We need a small backing piece for the lower edge of a robot's rear cover, so that the sheet can't be pushed in when someone wipes or leans on it.

Datum: the top face of the base plate and the middle of its rear edge. The cover is 1.2 mm sheet. Its inner face stands 1.2 mm inside the plate's edge, and its lower edge hangs 0.5 mm above the plate. The base has two M3 threads, 10 mm to either side of the middle and 5.2 mm in from the edge; the plate is 8 mm thick.

The load is hand pressure only. The place is dry, inside a clean-room housing. We build 200 robots a year, with one piece in each.

The piece only has to stand firm behind the sheet, so a plain block will do: 30 x 8 x 12 mm, sawn from stainless 304 flat bar and drilled in a jig.

The threads lie 4 mm behind the cover's inner face. With 8 mm of thickness the screws pass through the middle and the front face just touches the sheet. Two 3.4 mm holes, 20 mm apart, take M3 screws from above, with 2.3 mm of metal on either side. The length leaves 5 mm beyond each screw's axis. At 12 mm high, the block backs the lowest 11.5 mm of the cover.

An M4 cross hole, 7.5 mm up, sits between the screws; this cover doesn't use it. Leave it out, and the block needs no tapping.

The part in CadQuery (millimetres):

```python
"""Foot block.

The origin is the middle of its underside: on the base plate's top face, 5.2 mm in from the middle of the rear edge.
FOOT_SCREW_Z counts from the plate's underside.
"""

import cadquery as cq

CLEAR = {2.5: 2.9, 3: 3.4, 4: 4.5, 5: 5.5, 6: 6.6, 8: 9}
BASE_T = 8
FOOT_SCREW_Z = 15.5
BLOCK_L = 30
BLOCK_T = 8
BLOCK_PITCH = 20
FOOT_BLOCK_H = 12


def cover_block(height, hole_z):
    """Tapped block behind a cover's edge"""
    block = (
        cq.Workplane("XY")
        .rect(BLOCK_L, BLOCK_T)
        .extrude(height)
        .faces(">Z")
        .workplane(origin=(0, 0, height))
        .rarray(BLOCK_PITCH, 1, 2, 1)
        .hole(CLEAR[3])
    )
    cross_hole = (
        cq.Workplane("XZ", origin=(0, 0, hole_z))
        .circle(4 / 2)
        .extrude(BLOCK_T, both=True)
    )
    return block.cut(cross_hole)


result = cover_block(FOOT_BLOCK_H, FOOT_SCREW_Z - BASE_T)
```
